We need the toothed drum that drives a rubber track belt, 338 mm of belt to each turn. The belt's teeth have a 13 mm pitch. They are 4.5 mm high, 7 mm wide at the foot and 4.4 mm at the tip, and the belt's inside lies at 52.5 mm radius. Take lengths from the face against the gear wheel. Belt teeth run from 0.5 to 92.5 mm, the belt ends at 120.5 mm, and a guide disc goes on at 121 mm with four M5 screws on a 53 mm circle. The gear wheel drives through four 6 mm dowels on the same circle, which stand out 12 mm. The drum turns on a fixed 20 mm axle with two 6004 bearings (42 x 12 mm); the first must start 4 mm in, clear of the gear wheel's own. Torque is 58 Nm, 90 Nm at peak, in wet and grit. The yearly figure is 800.

At 13 mm pitch, 338 mm a turn means 26 grooves. Milling them in every drum would be slow, while an extrusion has them all the way along, together with hub, spokes and screw bosses. The metal is 6063-T6, sawn to 121 mm, then bored and tapped.

The outside is 104.9 mm across. The grooves are 5 mm deep from the belt's inside and 0.5 mm wider than the tooth on each side at the mouth, which leaves at least 2.5 mm of rim under them. Four spokes, 3.5 mm thick, join the rim to a 48 mm hub. An 11 mm boss on each spoke makes room for a dowel at one end and an M5 thread, 16 mm deep, at the other.

At 90 Nm each dowel pushes with 90 / (4 × 0.0265) = 850 N. Over 6 x 12 mm that is 12 MPa on the aluminium.

The bearing seats are 41.98 mm, a press fit. The one at the gear wheel is 16 mm deep, so its bearing sits 4 mm in.

The part in FreeCAD (millimetres):

```python
"""Drive drum."""

import math
import FreeCAD as App
import Part
from FreeCAD import Vector

PITCH = {3: 0.5, 4: 0.7, 5: 0.8, 6: 1.0, 8: 1.25}
TAP_DRILL = {3: 2.5, 4: 3.3, 5: 4.2, 6: 5.0, 8: 6.8}
POINT = 118  # angle of the drills
DOWEL_D = 6
DOWEL_PLAY = 0.05
LAND_R = 52.5
DRUM_TEETH = 26
TOOTH_H, TOOTH_FOOT, TOOTH_TIP, TOOTH_PLAY = 4.5, 7, 4.4, 0.5
DRUM_L = 149
RIM_R, HUB_D, HUB_BORE, SPOKE_T, SPOKE_BOSS_D = 45, 48, 38, 3.5, 11
DRUM_PCD, DRUM_SCREWS, DRUM_THREAD = 53, 4, 16
DRIVE_PIN_L, DRIVE_PIN_SET = 20, 8  # four dowels in the gear wheel drive the drum
BEARING_W = 12
BEARING_SEAT_D = 41.98
BEARING_SUNK = 4  # the drive drum's first bearing stays clear of the gear wheel's second
WHEEL_L = 28
SPOKE_FILLET = 3

ORIGIN, X, Z = Vector(0, 0, 0), Vector(1, 0, 0), Vector(0, 0, 1)


def turned(points):
    """A solid of revolution about Z from (radius, height) points."""
    corners = [Vector(r, 0, z) for r, z in points]
    return Part.Face(Part.makePolygon(corners + corners[:1])).revolve(ORIGIN, Z, 360)


def polar(r, degrees):
    return Vector(r * math.cos(math.radians(degrees)), r * math.sin(math.radians(degrees)), 0)


def drilled_depth(size, depth):
    return depth + 3 * PITCH[size]


def tapped_hole(size, depth):
    """A blind metric thread from z = 0 down, with the drill's run-out under it."""
    r, bottom = TAP_DRILL[size] / 2, -drilled_depth(size, depth)
    point = bottom - r / math.tan(math.radians(POINT / 2))
    return turned([(0, 0), (size / 2, 0), (size / 2, -depth), (r, -depth), (r, bottom), (0, point)])


def pin_hole(d, depth):
    """A blind hole for a dowel from z = 0 down, with its lead-in and the drill's point."""
    point = -depth - d / 2 / math.tan(math.radians(POINT / 2))
    return turned([(0, 0), (d / 2 + 0.3, 0), (d / 2, -0.3), (d / 2, -depth), (0, point)])


DRUM_SCREW_ANGLES = [45 + k * 360 / DRUM_SCREWS for k in range(DRUM_SCREWS)]
DRUM_HOLES = [polar(DRUM_PCD / 2, angle) for angle in DRUM_SCREW_ANGLES]
DRIVE_DRUM_L, DRIVE_PIN_DEPTH = DRUM_L - WHEEL_L, DRIVE_PIN_L - DRIVE_PIN_SET + 2


def spoke_pocket(length):
    """The room between a spoke along X and the next along Y."""
    hub_r, boss_r, boss_x, half = HUB_D / 2, SPOKE_BOSS_D / 2, DRUM_PCD / 2, SPOKE_T / 2

    # where the boss leaves the hub and meets the spoke
    x = (hub_r**2 + boss_x**2 - boss_r**2) / (2 * boss_x)
    hub_end = Vector(x, math.sqrt(hub_r**2 - x**2), 0)
    boss_top = Vector(boss_x, boss_r, 0)
    boss_end = Vector(boss_x + math.sqrt(boss_r**2 - half**2), half, 0)

    # the fillet between spoke and rim
    centre_r, centre_y = RIM_R - SPOKE_FILLET, half + SPOKE_FILLET
    centre = Vector(math.sqrt(centre_r**2 - centre_y**2), centre_y, 0)
    outward = centre * (1 / centre_r)
    middle = outward + Vector(0, -1, 0)
    spoke_end = Vector(centre.x, half, 0)
    fillet_mid = centre + middle * (SPOKE_FILLET / middle.Length)
    rim_end = outward * RIM_R

    def across(p):
        return Vector(p.y, p.x, 0)

    edges = [
        Part.Arc(hub_end, boss_top, boss_end),
        Part.LineSegment(boss_end, spoke_end),
        Part.Arc(spoke_end, fillet_mid, rim_end),
        Part.Arc(rim_end, polar(RIM_R, 45), across(rim_end)),
        Part.Arc(across(rim_end), across(fillet_mid), across(spoke_end)),
        Part.LineSegment(across(spoke_end), across(boss_end)),
        Part.Arc(across(boss_end), across(boss_top), across(hub_end)),
        Part.Arc(across(hub_end), polar(hub_r, 45), hub_end),
    ]
    return Part.Face(Part.Wire([e.toShape() for e in edges])).extrude(Vector(0, 0, length))


def tooth_groove(length):
    root, mouth, floor = LAND_R - TOOTH_H - TOOTH_PLAY, TOOTH_FOOT / 2 + TOOTH_PLAY, TOOTH_TIP / 2 + TOOTH_PLAY / 2
    points = [(root, -floor), (LAND_R, -mouth), (LAND_R + 1, -mouth), (LAND_R + 1, mouth), (LAND_R, mouth), (root, floor)]
    corners = [Vector(x, y, 0) for x, y in points]
    return Part.Face(Part.makePolygon(corners + corners[:1])).extrude(Vector(0, 0, length))


def drum_body(length):  # the section as extruded, before boring, drilling and tapping
    body = Part.makeCylinder(LAND_R - 0.05, length)
    body = body.cut(Part.makeCylinder(HUB_BORE / 2, length))
    pocket, groove = spoke_pocket(length), tooth_groove(length)
    body = body.cut([pocket.rotated(ORIGIN, Z, angle) for angle in DRUM_SCREW_ANGLES])
    return body.cut([groove.rotated(ORIGIN, Z, k * 360 / DRUM_TEETH) for k in range(DRUM_TEETH)])


def bearing_seat(depth=BEARING_W):
    """The room for a 6004 from z = 0 down, with its lead-in."""
    r = BEARING_SEAT_D / 2
    return turned([(0, 0), (r + 0.5, 0), (r, -0.5), (r, -depth), (0, -depth)])


drum = drum_body(DRIVE_DRUM_L)
top = Vector(0, 0, DRIVE_DRUM_L)
drum = drum.cut(bearing_seat().translated(top))
drum = drum.cut(bearing_seat(BEARING_W + BEARING_SUNK).rotated(ORIGIN, X, 180))

thread = tapped_hole(5, DRUM_THREAD)
drum = drum.cut([thread.translated(p + top) for p in DRUM_HOLES])

pin = pin_hole(DOWEL_D + DOWEL_PLAY, DRIVE_PIN_DEPTH).rotated(ORIGIN, X, 180)
drum = drum.cut([pin.translated(p) for p in DRUM_HOLES])

result = drum.removeSplitter()
Part.show(result)
```
